- Keeps hands out of the back of a lifting mechanism, below a hopper.
- Datum: machine table, centre line, and a vertical plane P, 2 mm behind the rear ends of two side walls, where the guard closes the gap.
- The walls' outer faces are 167 mm apart. Each has M3 threads 14 mm in front of P, 55 and 100 mm above the table.
- The moving parts come within 9 mm of P.
- The hopper's sloping underside is 146 mm above the table at P. It falls by 11 mm over the 24 mm in front of P.
- A hand may push with 50 N in the middle.
- It must come off with the hopper in place.
- 120 a year, in view, indoors.

Since the guard must slide off to the rear under a fixed hopper, it is a plain U that embraces the two walls. It is laser cut from 1.5 mm aluminium 5052, bent twice, tumbled and powder coated.

Inside it is 167 mm wide, to fit the walls. Its 25.5 mm legs carry four 3.4 mm holes for M3 screws from the sides, which a driver reaches without moving the hopper.

The plate runs from 2 to 143 mm above the table, so it doesn't scrape below or touch the hopper above. The legs' upper corners are cut off at a slant, 12 mm over 22 mm, to follow the hopper's slope.

A 50 N push on the 167 mm span gives 50 × 167 / 4 × 6 / (141 × 1.5²) = 39 MPa. The middle gives by less than 2 mm and springs back, while the moving parts are 9 mm away.

The part in CadQuery (millimetres):

```python
"""Step guard. Plane P is at y = 978, and y runs to the rear; z = 0 is the table."""

import cadquery as cq

SKIN = 1.5
STEP_HALF = 80.5
CHEEK_T = 3
GUARD_Y = 978
GUARD_TOP = 143
NECK_HALF = STEP_HALF + CHEEK_T
CLEAR = {1.6: 1.8, 2: 2.4, 3: 3.4, 4: 4.5, 5: 5.5, 6: 6.6, 8: 9}

GUARD_HOLES = [(GUARD_Y - 14, 55), (GUARD_Y - 14, 100)]


def block(half_width, rear, radius):
    """A block from the guard's front edge to the rear, with its rear corners rounded."""
    front = GUARD_Y - 24
    return (
        cq.Workplane("XY", origin=(0, front, 2))
        .box(2 * half_width, rear - front, GUARD_TOP - 2, centered=(True, False, False))
        .edges("|Z and >Y")
        .fillet(radius)
    )


half = NECK_HALF + SKIN
part = block(half, GUARD_Y + SKIN, 2 * SKIN).cut(block(NECK_HALF, GUARD_Y, SKIN))

slope = (
    cq.Workplane("YZ")
    .polyline([(GUARD_Y - 24, GUARD_TOP - 12), (GUARD_Y - 2, GUARD_TOP), (GUARD_Y - 24, GUARD_TOP)])
    .close()
    .extrude(half, both=True)
)
holes = cq.Workplane("YZ").pushPoints(GUARD_HOLES).circle(CLEAR[3] / 2).extrude(half, both=True)

result = part.cut(slope).cut(holes)
```
